Inside a rotating camera, one piece has to clamp the main bearing and hold everything behind it. Datum: the rear face of that bearing's outer ring (28 outside); distances run back, angles are seen on the axis.

The housing bore is 39 for the first 13.5, then 40. It has four M2.5 threads, facing back, on a 16.7 radius at 20, 160, 235 and 305°. A gear on the shaft, 20 over its teeth, turns from 3.5 to 6.5. Its motor is 10 across, on an axis 13.15 from centre at 90°. The motor's mounting face is at 8.5, its body behind, with ears 4.4 wide for two M2 screws, 7.5 each side.

The shaft's tail runs in a bronze bush, 10 × 14 × 10, from 13.5 to 23.5, loaded with 1.55 kN. A slip ring, 12.5 across, follows from 24. A 4 mm sensor passes through, 17.1 out at 270°.

It is dry in there, and 200 are needed yearly.

The bush must run true to the bearing in front of it. So the 39 mm pilot and the bush's 14 mm seat are turned in one chucking, from 6061 aluminium, which is strong enough and light in a dry space.

The front is a disc 13.5 mm long. Its face presses on the bearing's outer ring with a rim from 22 to 27.5 mm diameter, and that 22 mm bore leaves 1 mm round the gear. Outside the rim the face is turned back by 0.3 mm. A flat face would also land on the housing's floor round the bearing, flush with the ring's nominal place, and a ring may be up to 0.12 mm narrower than its nominal 7 mm: it would lie that far short of the face, unclamped. With the narrowest ring the relief still clears the floor by 0.18 mm. Behind it a 20 mm hub reaches to 28.5 mm and holds first the bush, then the slip ring. The bush carries 1.55 kN on 10 × 10 mm, or 16 MPa.

A 10.4 mm bore for the motor runs the whole length. It cuts into the hub but leaves 0.95 mm beside the bush seat. A slot sinks the motor's ears to their face at 8.5 mm, where two blind M2 threads hold them. A 6.4 mm notch lets the sensor and its leads pass. Four long screws go through the disc.

The part in CadQuery (millimetres):

```python
"""Bearing carrier. z runs back from the camera's pan axis; the rear face of the bearing's outer ring, the datum, is at z = 61.5."""

from math import cos, radians, sin
import cadquery as cq

SIDES = (-1, 1)
RUN = 0.04
SEAM = 0.2
LEAD = 0.5
RING_FIT = 0.012
PITCH = {2: 0.4}  # ISO 261
CLEAR = {2.5: 2.7}  # ISO 273


def polar(r, angle):
    return r * cos(radians(angle)), r * sin(radians(angle))


INDEX_R = 17.1
ROTATE_MOTOR_Y = 0.5 * 38 / 2 + 0.5 * (14 / 2 + 0.3)  # rotate gear and shifted pinion, module 0.5
SMALL_MOTOR_D = 10
EAR_X = 7.5
EAR_W = 4.4
ROTATE_BEARING = (15, 28, 7)
ROTATE_BUSH = (10, 14, 10)
ROTATE_BEARING_Z = 54.5
ROTATE_MOTOR_Z = 70
ROTATE_BUSH_Z = 75
BARREL_FLOOR, SPINDLE_END = ROTATE_BEARING_Z + ROTATE_BEARING[2], ROTATE_BUSH_Z + ROTATE_BUSH[2]
SLIP_RING_D = 12.5
CARRIER_D, CARRIER_TOP, CARRIER_HUB_D, CARRIER_END, MOTOR_ROOM_D, INDEX_NOTCH = 39, 75, 20, SPINDLE_END + 5, SMALL_MOTOR_D + 2 * SEAM, 6.4
CARRIER_SCREWS = [polar(16.7, 90 + s * angle) for angle in (70, 145) for s in SIDES]
CLAMP_RIM_D, CLAMP_RELIEF = 27.5, 0.3  # only this rim meets the bearing's outer ring, which may lie 0.12 below the housing's floor

CARRIER_R = (CARRIER_D - RUN) / 2
BUSH_R = ROTATE_BUSH[1] / 2 - RING_FIT
CARRIER = [
    # outside, z rising
    (CLAMP_RIM_D / 2, BARREL_FLOOR),
    (CLAMP_RIM_D / 2, BARREL_FLOOR + CLAMP_RELIEF),
    (CARRIER_R - LEAD, BARREL_FLOOR + CLAMP_RELIEF),
    (CARRIER_R, BARREL_FLOOR + CLAMP_RELIEF + LEAD),
    (CARRIER_R, CARRIER_TOP),
    (CARRIER_HUB_D / 2, CARRIER_TOP),
    (CARRIER_HUB_D / 2, CARRIER_END - LEAD),
    (CARRIER_HUB_D / 2 - LEAD, CARRIER_END),
    # bore, z falling
    (SLIP_RING_D / 2, CARRIER_END),
    (SLIP_RING_D / 2, SPINDLE_END),
    (BUSH_R, SPINDLE_END),
    (BUSH_R, ROTATE_MOTOR_Z - LEAD + 0.3),
    (BUSH_R + 0.3, ROTATE_MOTOR_Z - LEAD),
    (11, ROTATE_MOTOR_Z - LEAD),
    (11, BARREL_FLOOR),
]


def level(z):
    return cq.Workplane("XY", origin=(0, 0, z))


piece = cq.Workplane("XZ").polyline(CARRIER).close().revolve(360, (0, 0, 0), (0, 1, 0))

motor_room = level(BARREL_FLOOR).center(0, ROTATE_MOTOR_Y).circle(MOTOR_ROOM_D / 2).extrude(CARRIER_END - BARREL_FLOOR)

# takes the motor's flange
flange = (
    level(ROTATE_MOTOR_Z)
    .center(0, ROTATE_MOTOR_Y)
    .slot2D(2 * EAR_X + EAR_W + 1, EAR_W + 1)
    .extrude(CARRIER_TOP - ROTATE_MOTOR_Z)
)

# passes the index sensor
notch = (
    level(BARREL_FLOOR)
    .center(0, -CARRIER_D / 2)
    .slot2D(CARRIER_D - 2 * INDEX_R + INDEX_NOTCH, INDEX_NOTCH, 90)
    .extrude(CARRIER_TOP - BARREL_FLOOR)
)

screws = level(BARREL_FLOOR).pushPoints(CARRIER_SCREWS).circle(CLEAR[2.5] / 2).extrude(CARRIER_TOP - BARREL_FLOOR)

# motor screws: thread, then the tapping drill below it
motor_screws = [(s * EAR_X, ROTATE_MOTOR_Y) for s in SIDES]
threads = level(ROTATE_MOTOR_Z).pushPoints(motor_screws).circle(2 / 2).extrude(-4.8)
tap_drills = level(ROTATE_MOTOR_Z).pushPoints(motor_screws).circle((2 - PITCH[2]) / 2).extrude(-(4.8 + 2 * PITCH[2]))

result = (
    piece
    .cut(motor_room)
    .cut(flange)
    .cut(notch)
    .cut(screws)
    .cut(threads)
    .cut(tap_drills)
)
```
